The film carriage of a wrapping machine has a welded steel back and a removable top plate that bears a motor and gears. This part joins the two.

- Back: flat 4.76 mm steel wall, 430 mm wide, to weld to
- Top plate: 9.5 mm aluminium, held by M8x20 screws from above; its underside rests on this part
- Screw line: 10 mm from the wall's face; holes at 0, 86, 196 and 298 mm along it, the first 92 mm from the wall's left edge, seen from this part's side
- Cable grommets in the wall, 33 mm across, have their centres 45 mm below the plate
- Load: about 200 N, acting 130 mm out from the wall
- The plate must come off and go back many times in service

One per machine, 300 a year.

The plate needs a flat seat and threads that last, and the 4.76 mm wall's edge offers neither. A length of 20 mm square S235 bar offers both. It is sawn, drilled and tapped, then welded along the wall. A folded flange would have only a few threads and would need nuts.

With 20 mm bar the screws stand in its middle, 10 mm from the wall. An M8x20 passes the plate and engages 10.5 mm of steel. The bar's underside stays 8.5 mm above the grommets.

The load tips the plate about the bar's front edge: 200 N x 110 mm / 10 mm = 2,200 N, or 550 N on each of four screws, little for M8.

The bar is 337 mm long and runs 12 mm past the first hole and 27 mm past the last. The holes go right through, so chips and coating do not collect in them. The threads are masked before powder coating.

The model, in CadQuery:

```python
"""Ledge. The wall's face is x = -10 and the plate's underside z = 10. y runs along the wall, with the first hole at -26."""

import cadquery as cq

LEDGE, LEDGE_Y, LEDGE_SCREWS = 20, (-38, 299), (-26, 60, 170, 272)

ends = LEDGE_Y
screws = LEDGE_SCREWS

bar = (
    cq.Workplane("XY")
    .box(LEDGE, ends[1] - ends[0], LEDGE)
    .translate((0, (ends[0] + ends[1]) / 2, 0))
)
holes = (
    cq.Workplane("XY")
    .pushPoints([(0, y) for y in screws])
    .circle(8 / 2)
    .extrude(LEDGE, both=True)
)

result = bar.cut(holes)
```
